This is the bearing for the small upright rollers that hold and turn a coil while it is wound. Heights count from the underside of the steel bar that carries it.

The bar is 12 thick with an 8 mm bore. The roller's steel spindle is 5.93 across, and its hub has a flat underside 22 up; leave 0.2 below that hub. The spindle turns at up to 120 rpm and is oiled weekly. The coil pushes with up to 50 N, 40 up.

One of the three travels with its bar along a slot 11.5 wide that starts just above the bar, and hits the slot's end as a stop. All three should be the same piece. With three in each machine we need 450 a year.

The push comes well above the bar, so I let the bearing reach as high as it can: 21.8, just under the hub. Over that length and a 6 mm bore, direct push and tilt add up to about 3.4 MPa at the upper edge. Tin bronze with weekly oil carries that at such a low speed.

The lower 12 mm is 8.03 across and pressed into the bar. Pressing closes the bore by about 0.03, which still leaves 0.04 for the spindle. Above it a collar of 11 sits on the bar. It fixes the height, passes the 11.5 slot with a quarter of a millimetre each side, and is solid enough to serve as the stop.

Press seat and bore are turned in one chucking, so the roller stands true to its bar. A shallow groove, 0.8 wide, runs round the collar.

The part in CadQuery (millimetres):

```python
"""Roller bush."""

import cadquery as cq

PRESS_FIT = 0.03
ARM_H, BAR = 105, 12
BUSH_SEAT = 8
HUB_H = 127
BUSH_COLLAR_D = 11
BUSH_GROOVE = 0.8
BUSH_GROOVE_H = 123
HUB_FLOAT = 0.2
BUSH_BORE = 6


def make_roller_bush():
    root, z = BUSH_COLLAR_D - BUSH_GROOVE, BUSH_GROOVE_H - ARM_H
    groove = (
        cq.Workplane("XY", origin=(0, 0, z))
        .circle(BUSH_COLLAR_D / 2)
        .circle(root / 2)
        .extrude(BUSH_GROOVE)
    )
    return (
        cq.Workplane("XY")
        .circle((BUSH_SEAT + PRESS_FIT) / 2)
        .extrude(BAR)
        .faces(">Z")
        .workplane()
        .circle(BUSH_COLLAR_D / 2)
        .extrude(HUB_H - HUB_FLOAT - ARM_H - BAR)
        .faces("<Z or >Z")
        .edges()
        .chamfer(0.3)
        .cut(groove)
        .faces(">Z")
        .workplane(origin=(0, 0, 0))
        .hole(BUSH_BORE)
    )


result = make_roller_bush()
```
